Please draw the end piece of the drone's stem, where the sliding leg comes out. It holds the dust wiper and must come off at the bench to change it.

Datum is the seam with the shell, z 0, on the leg's axis. There the stem is a rounded square, 21.6 mm across flats and 24.5 across corners, and the nose must be flush with it. The shell's round spigot reaches down to z −7, 16.2 mm across at its end, with a key 4.4 wide out to radius 9.3 at the rear corner. That key is threaded M2 radially at z −3.8.

Under the spigot go a felt disc 16 x 2 with the same key outline, then a washer 16 x 1 with a 10 mm bore; the felt wants 0.2 mm of squeeze. The leg is 6 mm square and slides 110 mm. Its foot stays 40 mm clear. Grit and dust all round. 2,000 a year.

Felt, washer and spigot set the inside. A ledge at z −9.8 leaves 2.8 mm under the spigot for 3 mm of washer and felt, which gives the 0.2 mm squeeze. A keyway with 0.1 mm of play clocks both the nose and the felt, so the felt's square hole stays in line with the leg.

ABS, moulded and painted, suits a visible cover with no landing load. The outside blends from the rounded square at the seam to a 13.8 mm circle 32 mm lower, with a rounded rim. At the seam it is drawn 0.12 to 0.19 mm inside the stem all round, so that its edge doesn't stand proud. The bore is 11.6 mm at the tip, well clear of the leg's corners, and widens upward so that the core draws toward the seam.

One countersunk M2 screw through the rear corner holds it. The hole is drilled after moulding, since it lies across the draw. With the foot off, undo that screw and the wiper comes off with the nose.

The model, in CadQuery:

```python
"""Nose. Here z counts from the floor: the seam, z 0 in the brief, is at z 226. The rear corner lies at 45 degrees from X."""

import math
import cadquery as cq

DRAFT = 0.6
SEAM_Z = 226
NOSE = [(194, 6.9, 6.9), (198, 7.4, 7.5), (203, 8.1, 8.4), (210, 9.1, 9.8), (218, 10, 11.1), (SEAM_Z, 10.7, 12.1)]  # z, flat, ridge
NOSE_BORE, RIM_ROUND = 11.6, 0.5  # the rim at the tip is rounded
SPIGOT_D = 16.4
SPIGOT_L = 7
KEY_W, KEY_R, KEY_ROOT, KEY_CORNER, KEY_AT = 4.4, 9.3, 5.2, 1, 45  # behind the rear ridge, a key clocks the nose and the wiper, and takes the nose's screw
NOSE_SCREW_R, NOSE_SCREW_Z, NOSE_SCREW = 11.2, 222.2, (2, 6, 4.48, -1.24, 1.3)  # ISO 10642 M2, just under the surface
NOSE_CLEAR = 2.2
WIPER_T = 2
WIPER_SQUEEZE = 0.2
BACKING_T = 1
WIPER_Z = SEAM_Z - SPIGOT_L - WIPER_T + WIPER_SQUEEZE


def polar(r, angle, z=0.0):
    return cq.Vector(r * math.cos(math.radians(angle)), r * math.sin(math.radians(angle)), z)


def closed(points):
    return cq.Wire.assembleEdges([cq.Edge.makeSpline(points, periodic=True, parameters=list(range(len(points) + 1)))])


def rounded_square(z, flat, ridge):
    """A section between a circle and a square, by the distances of its flats and of its corners from the axis."""
    power = 1 / (0.5 - math.log2(ridge / flat))
    reach = lambda p: flat / (abs(p.x) ** power + abs(p.y) ** power) ** (1 / power)
    return closed([polar(reach(polar(1, a)), a, z) for a in range(0, 360, 9)])


def key_outline(play=0.0):
    """The plan of the key on the shell's spigot; with play, of the nose's keyway."""
    length = KEY_R - KEY_ROOT + play
    outline = cq.Sketch().rect(length, KEY_W + 2 * play).vertices().fillet(KEY_CORNER + play)
    return outline.moved(cq.Location((0, 0, 0), (0, 0, 1), KEY_AT) * cq.Location((KEY_ROOT + length / 2, 0, 0)))


drilled = True

(tip, tip_r, _), ledge, keyway, head = NOSE[0], WIPER_Z - BACKING_T, key_outline(0.1), NOSE_SCREW[2] / 2

rim = (
    cq.Workplane("XZ")
    .moveTo(tip_r - RIM_ROUND, tip)
    .radiusArc((tip_r + 0.15, tip + RIM_ROUND), -1.4 * RIM_ROUND)
    .lineTo(tip_r + 1, tip + RIM_ROUND)
    .lineTo(tip_r + 1, tip)
    .close()
    .revolve(360, (0, 0), (0, 1))
)
bore = (
    cq.Workplane("XZ")
    .polyline([(0, tip), (NOSE_BORE / 2, tip), (NOSE_BORE / 2 + 0.3, 199), (7.1, 210), (7.2, ledge),
               (SPIGOT_D / 2 - 0.05, ledge), (SPIGOT_D / 2 + 0.1, SEAM_Z - 0.4), (SPIGOT_D / 2 + 0.5, SEAM_Z), (0, SEAM_Z)])
    .close()
    .revolve(360, (0, 0), (0, 1))
)
key_slot = cq.Workplane("XY", origin=(0, 0, WIPER_Z)).placeSketch(keyway).extrude(SEAM_Z - WIPER_Z, taper=-DRAFT)

nose = (
    cq.Workplane(obj=cq.Solid.makeLoft([rounded_square(*row) for row in NOSE]))
    .cut(rim)
    .cut(bore)
    .cut(key_slot)
)
if drilled:
    screw_hole = (
        cq.Workplane("XZ", origin=(0, 0, NOSE_SCREW_Z))
        .polyline([(0, 0), (NOSE_SCREW_R + 1, 0), (NOSE_SCREW_R + 1, head + 1),
                   (NOSE_SCREW_R + NOSE_CLEAR / 2 - head, NOSE_CLEAR / 2), (0, NOSE_CLEAR / 2)])
        .close()
        .revolve(360, (0, 0), (1, 0))
        .rotate((0, 0, 0), (0, 0, 1), KEY_AT)
    )
    nose = nose.cut(screw_hole)

result = nose
```
